A lifting screw hangs from a top plate in two 6000 ball bearings, 10 x 26 x 8 mm, which fill a 16 mm deep bore that opens downward. This part keeps them in that bore and so carries whatever hangs on the screw, 750 N at the peak. On the screw's axis, a neck of 14 mm diameter turns just below the bearings and grows to the 16 mm thread 4 mm under the plate. The inner rings measure 15.1 mm outside and must run free. Three M4 threads, evenly spaced, lie in the plate at 19 mm radius. A post beside the screw leaves 36 mm of radius. We build 40 machines a year, for dry indoor use.

Only the outer ring may be touched. A 22 mm hole clears the 15.1 mm inner ring and the turning neck, and leaves a 2 mm rim under the 26 mm outer ring all round.

A flat washer does this, so I laser it from 3 mm 304 sheet, which needs no coating. At 3 mm it also ends before the screw's thread begins, 4 mm below the plate. The outside is 52 mm: that leaves nearly 5 mm of metal beyond the three 4.5 mm screw holes and stays well inside the 36 mm radius.

The load acts near 12 mm radius and the screws at 19. So 750 N x 7 mm, spread over the 82 mm round the bore's edge at 3 mm thickness, gives about 43 MPa on average. Yield is about 205 MPa, which leaves room for the peaks at the three screws.

The part in FreeCAD (millimetres):

```python
"""Bearing cap. Holds the lift screw's bearings up in the crown."""

import math
import FreeCAD as App
import Part
from FreeCAD import Vector

CLEAR = {3: 3.4, 4: 4.5, 5: 5.5, 6: 6.6, 8: 9}
CAP_T = 3


def polar(r, degrees, centre=(0, 0)):
    return centre[0] + r * math.cos(math.radians(degrees)), centre[1] + r * math.sin(math.radians(degrees))


def ring_of(r, count, start=0, centre=(0, 0)):
    return [polar(r, start + 360 * k / count, centre) for k in range(count)]


CAP_SCREWS = ring_of(19, 3)

p = Part.makeCylinder(52 / 2, CAP_T)
p = p.cut(Part.makeCylinder(22 / 2, CAP_T))
for x, y in CAP_SCREWS:
    p = p.cut(Part.makeCylinder(CLEAR[4] / 2, CAP_T, Vector(x, y, 0)))

result = p
Part.show(result)
```
